Two sealed batteries, each 77 mm wide, 181 mm long, 167 mm high and 6 kg, stand side by side on the flat deck of a delivery robot and need something that keeps them in place in a bump of 1 g. From the pair's centre, two upright M6 rods that clamp a bar over the batteries stand 84 mm to either side, and 16 mm pillars stand 105 mm out and 4 mm behind; elsewhere there is room for 84 mm to each side. Staff take the batteries out to the rear, with about 30 mm of free height above them, and 200 sets are built a year.

A shallow pan of 1.5 mm mild steel does this, laser-cut, bent up on four sides and powder coated. Its walls leave 1.7 mm of play round the pair. The front and side lips are 20 mm high. A 1 g bump puts 118 N on the front lip, which is 152 mm long; even if that acts at the top edge, the bend sees about 40 MPa.

The rear lip is only 10 mm high. A battery has to rise 8.5 mm to pass it, well within the free height.

The rods can hold the pan without further fixings, so the floor runs out between the side lips as two ears, 30 mm wide, with 6.6 mm holes at 84 mm. They end at 96 mm, 1 mm short of the pillars. The side lips are split to make way for them, with 5 mm free on either side of each ear.

The model, in CadQuery:

```python
"""Battery tray."""

import cadquery as cq

SIDES = (1, -1)
CLEAR = {3: 3.4, 4: 4.5, 5: 5.5, 6: 6.6, 8: 9}  # clearance hole for each thread
BATTERY = (77, 181, 167)
BATTERY_X = 38.6
TIE_ROD_X = 84
BATTERY_BAR = (192, 30)
BATTERY_TRAY_T, BATTERY_LIPS, BATTERY_PLAY, BATTERY_TABS = 1.5, (20, 10), 1.7, (20, 88)  # the rear lip is low, to slide the batteries out


def folded(plane, wall, lips, thickness):
    """The section of a strip bent up at both ends, with its inside faces at -wall and wall; the inside radius is one thickness."""
    left, right = lips
    outside, flat = wall + thickness, wall - thickness
    return (
        plane.moveTo(-outside, left)
        .lineTo(-outside, 2 * thickness)
        .tangentArcPoint((-flat, 0), relative=False)
        .lineTo(flat, 0)
        .tangentArcPoint((outside, 2 * thickness), relative=False)
        .lineTo(outside, right)
        .lineTo(wall, right)
        .lineTo(wall, 2 * thickness)
        .tangentArcPoint((flat, thickness), relative=False)
        .lineTo(-flat, thickness)
        .tangentArcPoint((-wall, 2 * thickness), relative=False)
        .lineTo(-wall, left)
        .close()
    )


TRAY_WALLS = (BATTERY_X + BATTERY[0] / 2 + BATTERY_PLAY, BATTERY[1] / 2 + BATTERY_PLAY)  # of the battery tray, inside
BATTERY_FLOOR = 2 * (TRAY_WALLS[0] - 2 * BATTERY_TRAY_T)

t, (front, rear), (near, far) = BATTERY_TRAY_T, BATTERY_LIPS, BATTERY_TABS
x, y = TRAY_WALLS

tray = folded(cq.Workplane("YZ"), y, (front, rear), t).extrude(BATTERY_FLOOR / 2, both=True)
for side in SIDES:
    plane = cq.Workplane("XZ", origin=(0, side * (near + far) / 2, 0))
    tray = tray.union(folded(plane, x, (front, front), t).extrude((far - near) / 2, both=True))

bar = (
    cq.Workplane("XY")
    .rect(*BATTERY_BAR)
    .extrude(t)
    .edges("|Z")
    .fillet(5)
    .faces(">Z")
    .workplane(origin=(0, 0, t))
    .pushPoints([(TIE_ROD_X, 0), (-TIE_ROD_X, 0)])
    .hole(CLEAR[6])
)

result = tray.union(bar)
```
